We need the piece that ties a 1.1 t robot to a concrete floor. Datum: the robot's vertical axis, x forward.

- The robot's foot is a disc of 405 mm radius with flats at y = ±348. At the rear a box reaches x = −470 within y = ±170.
- Eight M24 bolts come down through the foot at (±144, ±308) and (±299, ±212), and project 24 mm below it.
- Two pins locate the foot: a round one of 20 mm at (222, 260), and a flat-sided one at (−222, −260) with a 12 mm shank, 18 mm long.
- The floor takes M20 anchors, whose nuts must be reachable with the robot in place.

The tilting moment is 49 kN m in any direction. The floor area is 1,100 by 1,000 mm, in wood dust and wash-down. 3,000 a year.

The part spreads a tilting moment over anchors that must stand outside the foot. I use a 25 mm S235 plate, so that the M24 bolts find one diameter of thread in the plate itself and need no nuts underneath.

The outline is a disc of 480 mm radius, cut flat at y = ±432. Ten 22 mm anchor holes lie on a 445 mm radius. Their nuts then clear the foot by about 23 mm, and 24 mm of steel remains outside each hole, or 21 mm at the flats. None stands at the rear, where the box would cover it. The 49 kN m, in its worst direction, puts about 27 kN on the hardest-pulled anchor, or 109 MPa in an M20.

Outline and anchor holes are laser cut. The M24 threads are drilled and tapped, and the 20 and 12 mm pin holes reamed, because these set the robot's position. The plate weighs about 135 kg. It is painted.

The part in build123d (millimetres):

```python
"""Bedplate."""

import math
from collections import namedtuple
from functools import cache
from build123d import *

PITCH = {3: 0.5, 4: 0.7, 5: 0.8, 6: 1, 8: 1.25, 10: 1.5, 12: 1.75, 16: 2, 20: 2.5, 24: 3}
CLEAR = {3: 3.4, 4: 4.5, 5: 5.5, 6: 6.6, 8: 9, 10: 11, 12: 13.5, 16: 17.5, 20: 22, 24: 26}
BED_T, BED_R, BED_FLAT, ANCHOR_R, ANCHORS = 25, 480, 432, 445, (12, 38, 64, 116, 142)
FOOT_BOLTS = [(144 * i, 308 * j) for i in (1, -1) for j in (1, -1)] + [(299 * i, 212 * j) for i in (1, -1) for j in (1, -1)]
FOOT_PINS = [(222, 260), (-222, -260)]  # a round pin and a flat-sided one
SWORD_SHANK = (12, 18)
ADD, CUT = Mode.ADD, Mode.SUBTRACT
Z = Vector(0, 0, 1)
Drilling = namedtuple("Drilling", "at along d depth thread tapped seat ream pitch", defaults=(0, 0, None, False, 0))


def polar(r, angle):
    return r * math.cos(math.radians(angle)), r * math.sin(math.radians(angle))


def corners(profile):
    """Each corner of a closed profile as one point, the two ends of its chamfer, or three points of its arc."""
    points, out = [Vector(*p[:2]) for p in profile], []
    for k, p in enumerate(points):
        size = profile[k][2] if len(profile[k]) > 2 else 0
        a, b = (points[k - 1] - p).normalized(), (points[(k + 1) % len(points)] - p).normalized()
        if size >= 0:
            out.append([p + a * size, p + b * size] if size else [p])
        else:
            half = math.radians(a.get_angle(b)) / 2
            out.append([p - a * size / math.tan(half), p - (a + b).normalized() * size * (1 / math.sin(half) - 1), p - b * size / math.tan(half)])
    return out


def sketch(profile, at=Plane.XY):
    turns = corners(profile)
    with BuildSketch(at) as face:
        with BuildLine():
            for before, corner in zip(turns[-1:] + turns, turns):
                Line(before[-1], corner[0])
                if len(corner) > 1:
                    (Line if len(corner) == 2 else ThreePointArc)(*corner)
        make_face()
    return face.sketch


def turn(profile, at=Plane.XY, mode=ADD):
    revolve(sketch(profile, Plane(at.origin, at.x_dir, -at.y_dir)), Axis(at.origin, at.z_dir), mode=mode)


def tapped(at, along, size, length, seat=None, pitch=0):
    lead = pitch or PITCH[size]
    return Drilling(Vector(at), Vector(along), round(size - lead + 0.001 * (size == 8), 1), length + 3 * lead, size, length, seat, False, pitch)


def tapped_through(at, along, size, length, pitch=0):
    return tapped(at, along, size, length + 2 * (pitch or PITCH[size]), pitch=pitch)


def reamed(at, along, d, depth):
    return Drilling(Vector(at), Vector(along), d, depth, ream=True)


def drill_size(h):
    return round(h.d) - (0.2 if h.d < 13 else 0.5) if h.ream else h.d


def drill(holes):
    """Cuts holes with their drill points, threads at the major diameter, and seats (diameter, height above the mouth)."""
    cutters = []
    for h in holes:
        r, tip = h.d / 2, drill_size(h) / 2
        wall = [(h.thread / 2, 0), (h.thread / 2, h.tapped), (r, h.tapped)] if h.thread else [(r, 0)]
        mouth = [(0, -h.seat[1]), (h.seat[0] / 2, -h.seat[1]), (h.seat[0] / 2, 0)] if h.seat else [(0, 0)]
        cutters.append(Plane(h.at, z_dir=h.along).location * turned((*mouth, *wall, (r, h.depth), *[(tip, h.depth)] * h.ream, (0, h.depth + 0.6 * tip))))
    add(cutters, mode=CUT)


@cache
def turned(profile):
    with BuildPart() as part:
        turn(profile)
    return part.part


ANCHOR_POINTS = [polar(ANCHOR_R, s * a) for a in ANCHORS for s in (1, -1)]
BED_HOLES = [*(tapped_through((*p, BED_T), -Z, 24, BED_T) for p in FOOT_BOLTS), *(reamed((*p, BED_T), -Z, d, BED_T + 1) for p, d in zip(FOOT_PINS, (20, SWORD_SHANK[0])))]


def clipped_circle(r, flat, z):
    with BuildSketch(Plane.XY.offset(z)) as face:
        Circle(r)
        Rectangle(3 * r, 2 * flat, mode=Mode.INTERSECT)
    return face.sketch


def bedplate_flat():
    with BuildSketch() as flat:
        add(clipped_circle(BED_R, BED_FLAT, 0))
        with Locations(ANCHOR_POINTS):
            Circle(CLEAR[20] / 2, mode=CUT)
    return flat.sketch


with BuildPart() as plate:
    extrude(bedplate_flat(), BED_T)
    drill(BED_HOLES)

result = plate.part
```
